Each wheel of our outdoor robot hangs on a swing arm, and this part is the arm's fixed pivot. We need 400 a year.

Measure outward from the outer face of the chassis wall. The wall is 4 mm aluminium with a 22.3 mm hole on the pivot axis and four 6.6 mm holes on a 42 mm circle. Only screw heads may project past its inner face.

The arm brings two bronze bushes of 18 mm bore, each 16 mm long. Their 26 mm lips end at 22 mm and 62 mm. The arm swings 6° in all and must turn freely with little end play. A washer, 25 mm across with a 6.6 mm hole, keeps it on.

The worst load is 60 N m of bending at the inner lip, with a few hundred newtons crosswise. Expect rain and road dirt.

The pivot stands out from a thin wall, so it needs a broad foot and a stiff root. I turn it in one piece from 303 stainless, which cuts well and needs no coating under the bushes.

The journal is 17.96 mm for the 18 mm bores. At 60 N m it sees 60,000 / 569 = 105 MPa, about half the yield. It runs from 21.9 to 62.1 mm, which leaves the arm 0.2 mm of end play. Below it a 26 mm shoulder backs the bush's lip.

The flange is 56 mm across and 7 mm thick, and spreads the moment over the wall. Its four M6 threads take screws from inside, so no nuts are needed. A 3.5 mm spigot centres it and stays within the wall. An M6 thread, 14 mm deep, in the outer end holds the washer. The flange's holes are tapped in a jig after turning.

The model, in CadQuery:

```python
"""Pivot stud."""

import cadquery as cq

PITCH = {3: 0.5, 4: 0.7, 5: 0.8, 6: 1, 8: 1.25}
TAP_DRILL = {3: 2.5, 4: 3.3, 5: 4.2, 6: 5, 8: 6.8}
TRAY_Y = 150
ARM_Y = 210
ARM_BOSS = 36
FLANGE_D, FLANGE_T, SPIGOT_D = 56, 7, 22
FLANGE_BOLTS = (21, 45, 360, 4)  # radius, start angle, sweep, count
PIVOT_D = 18
BUSH_LIP = 2


def tapped(body, size, level, depth):
    """Blind thread on the z axis, down from level; the drill goes three pitches further."""
    top = cq.Workplane("XY", origin=(0, 0, level))
    thread = top.circle(size / 2).extrude(-depth)
    drill = top.circle(TAP_DRILL[size] / 2).extrude(-(depth + 3 * PITCH[size]))
    return body.cut(thread).cut(drill)


def flange_profile(spigot):
    r, f = SPIGOT_D / 2 - 0.02, FLANGE_D / 2
    return [(r - 0.6, -spigot), (r, 0.6 - spigot), (r, 0), (f - 0.5, 0), (f, 0.5), (f, FLANGE_T - 0.5), (f - 0.5, FLANGE_T)]


def seat(d, low, high, lead=0.6):
    return [(d / 2, low), (d / 2, high - lead), (d / 2 - lead, high)]


STUD_SHOULDER, STUD_END = ARM_Y - ARM_BOSS - BUSH_LIP - TRAY_Y - 0.1, ARM_Y + BUSH_LIP - TRAY_Y + 0.1


def make_pivot_stud():
    profile = [
        (0, -3.5),
        *flange_profile(3.5),
        *seat(26, FLANGE_T, STUD_SHOULDER),
        *seat(PIVOT_D - 0.04, STUD_SHOULDER, STUD_END),
        (0, STUD_END),
    ]
    part = cq.Workplane("XZ").polyline(profile).close().revolve(360, (0, 0, 0), (0, 1, 0))
    part = part.cut(cq.Workplane("XY").polarArray(*FLANGE_BOLTS).circle(6 / 2).extrude(FLANGE_T))
    return tapped(part, 6, STUD_END, 14)


result = make_pivot_stud()
```
